This piece carries the upper hinge point of an applicator that swings on its printer like a door. It also holds the pin that locates the closed unit.

Datum: the M4 thread in the back plate that holds the strip, on the plate's face. X runs up, Y toward the hinge.
- Plate rims, 5 mm high, stand at X 9.5 and Y −31.5 and meet in a 3.2 mm inside radius.
- A latch ends at X −12.6, between Y 0 and 6.5.
- Printer's hinge pin: 5 mm, along X, at Y 40, 5 mm above the plate. The product's edge is at Y 46.
- Locating pin: 4.03 mm shank, pressed in at Y −18.5. It goes on into a 4.2 mm hole in the plate.
- Thumb screw: M5, passes freely at Y 17.5.

Apart from the hinge, keep within the rims' height. Expect 100 N away from the plate in a hard landing. Dry hall, 150 a year.

The locating pin has only 5 mm of depth to grip in, so I take C45 steel, milled and nickel-plated against rust.

The body is a flat strip, 21.8 x 77.3 mm and 5 mm thick, level with the rims. It leaves 0.2 mm to both. Its corner radius of 3.5 mm clears the 3.2 mm radius between them.

A 12 mm long lug rises at the hinge end. Its outer radius of 6 mm round the 5.1 mm bore leaves 3.45 mm of wall above and 2.45 mm beneath, ample for 100 N, and just reaches the product's edge. A 2.2 mm fillet joins it to the strip. A bore of the pin's own 5 mm would leave no play to turn in, and the nickel would narrow it further, so it is reamed to 5.1 mm before plating. Nickel 0.01 mm thick takes 0.02 mm of that and leaves 0.08 mm of play. The lower hinge point, a lug on the back plate, needs play as well: I ask the plate's designer for a 5.1 mm bore there, kept free of paint.

One countersunk M4 screw holds the strip, with its head flush. The pressed pin runs through into the plate and keeps the strip from turning on that screw. The thumb screw gets an 8 mm hole, so it never binds.

CAD program (CadQuery, mm):

```python
"""Hinge strip. Its origin is under the middle of its screw."""

import cadquery as cq

CLEAR = {2: 2.4, 2.5: 2.9, 3: 3.4, 4: 4.5, 5: 5.5, 6: 6.6}
CUTTER_R = 3.2  # inside radius between the plate's rims, which the strip's corner clears
BOX_W = 83
RIM_H = 5
HINGE_Y, HINGE_D, LUG_R = 77, 5, 6
HINGE_PLAY = 0.1  # the bore is reamed so much over the pin's size, before plating
STRIP_X, STRIP_Y0, STRIP_LUG_L = (360, 381.8), 5.7, 12
STRIP_MID_X, STRIP_PIN_Y, STRIP_SCREW_Y, THUMB_Y = 372.5, 18.5, 37, 54.5
PIN_D = 4

x, y = [v - STRIP_MID_X for v in STRIP_X], (STRIP_Y0 - STRIP_SCREW_Y, BOX_W - STRIP_SCREW_Y)
axis, lug_x = HINGE_Y - STRIP_SCREW_Y, (x[1] - STRIP_LUG_L, x[1])

plate = (
    cq.Workplane("XY", origin=(x[0], y[0], 0))
    .box(x[1] - x[0], y[1] - y[0], RIM_H, centered=False)
    .edges("|Z and >X and <Y")
    .fillet(CUTTER_R + 0.3)
)
lug = (
    cq.Workplane("YZ", origin=(lug_x[0], axis, RIM_H))
    .moveTo(-LUG_R, 0)
    .threePointArc((0, LUG_R), (LUG_R, 0))
    .close()
    .extrude(STRIP_LUG_L)
)
bore = (
    cq.Workplane("YZ", origin=(x[0], axis, RIM_H))
    .circle((HINGE_D + HINGE_PLAY) / 2)
    .extrude(x[1] - x[0])
)

root = cq.selectors.NearestToPointSelector((sum(lug_x) / 2, axis - LUG_R, RIM_H))
strip = plate.union(lug).edges(root).fillet(2.2).cut(bore)

result = (
    strip.copyWorkplane(cq.Workplane("XY", origin=(0, 0, RIM_H)))
    .pushPoints([(0, 0)])
    .cskHole(CLEAR[4], 2.24 * 4, 90)
    .pushPoints([(0, THUMB_Y - STRIP_SCREW_Y)])
    .hole(8)
    .pushPoints([(0, STRIP_PIN_Y - STRIP_SCREW_Y)])
    .hole(PIN_D)
)
```
